In a prosthetic thumb, a motor's M3 × 0.5 lead screw moves this nut, and a 2 mm steel cross pin in the nut bends the thumb by running in a slot. The nut slides in a 5 mm bore of hard anodised aluminium. With the cross pin at mid-travel as datum, it moves 5.5 mm each way; the screw's tip stays 7.5 mm behind the datum, and the motor's nose ends 23 mm behind. The bore ends 4 mm ahead of the datum. The slot leans up to 36 degrees from square to the screw. Thrust is 210 N driven and 800 N when a load is held. It is greased but not sealed, and 60 are needed a year.

It slides on steel threads and on anodised aluminium, so phosphor bronze suits both. The body is a plain cylinder turned to 4.95 mm. A leaning slot pushes it sideways with up to 800 × tan 36° = 581 N, and the long body limits its tilt but doesn't spread that load. Fully forward, the pin stands about 1.5 mm outside the bore, with 15.55 mm of the nut still inside, so the edge of the bore's mouth takes 581 × 17 / 15.55 = 635 N. The load test must include this position.

The thread sits at the rear, 11 to 17 mm behind the cross pin. Fully back, the nut still clears the motor's nose by about 0.5 mm; fully forward, about 4 mm of thread, or eight turns, remain on the screw. Ahead of the 6 mm thread the bore opens to 3.1 mm, so the screw's tip can run in freely and stops 1 mm short of the pin.

The nut reaches 2.4 mm past the pin's centre, 19.4 mm in all. The pin is pressed into a 1.98 mm hole, reamed in a jig, and bears on two 0.9 mm walls. The held load is the hard case: 800 N / cos 36° over 3.7 mm² is 267 MPa, to be load tested.

The model, in FreeCAD:

```python
"""Thumb nut."""

import FreeCAD as App
import Part
from FreeCAD import Vector

NUT_D = 5
NUT_BORE = 3.1
NUT_NOSE = 2.4
NUT_THREAD = 6
THUMB_DRIVE = dict(nut=17)
SMALL_PIN = 2
PIN_SEAT = SMALL_PIN - 0.02


def cross_hole(shape, point, diameter):
    """Cuts a hole along y at (x, z)."""
    hole = Part.makeCylinder(diameter / 2, 40, Vector(point[0], -20, point[1]), Vector(0, 1, 0))
    return shape.cut(hole)


def nut_body(drive):
    """The cross pin lies at z = 0, the thread at the far end."""
    end, r = -drive["nut"], NUT_D / 2 - 0.025
    body = Part.makeCylinder(r, NUT_NOSE - end, Vector(0, 0, end))
    rims = [e for e in body.Edges if isinstance(e.Curve, Part.Circle)]
    body = body.makeChamfer(0.3, rims)
    thread = Part.makeCylinder(1.5, NUT_THREAD, Vector(0, 0, end))
    bore = Part.makeCylinder(NUT_BORE / 2, NUT_NOSE - end - NUT_THREAD, Vector(0, 0, end + NUT_THREAD))
    return body.cut(bore).cut(thread)


drive = THUMB_DRIVE

nut = nut_body(drive)
nut = cross_hole(nut, (0, 0), PIN_SEAT)

result = nut
Part.show(result)
```
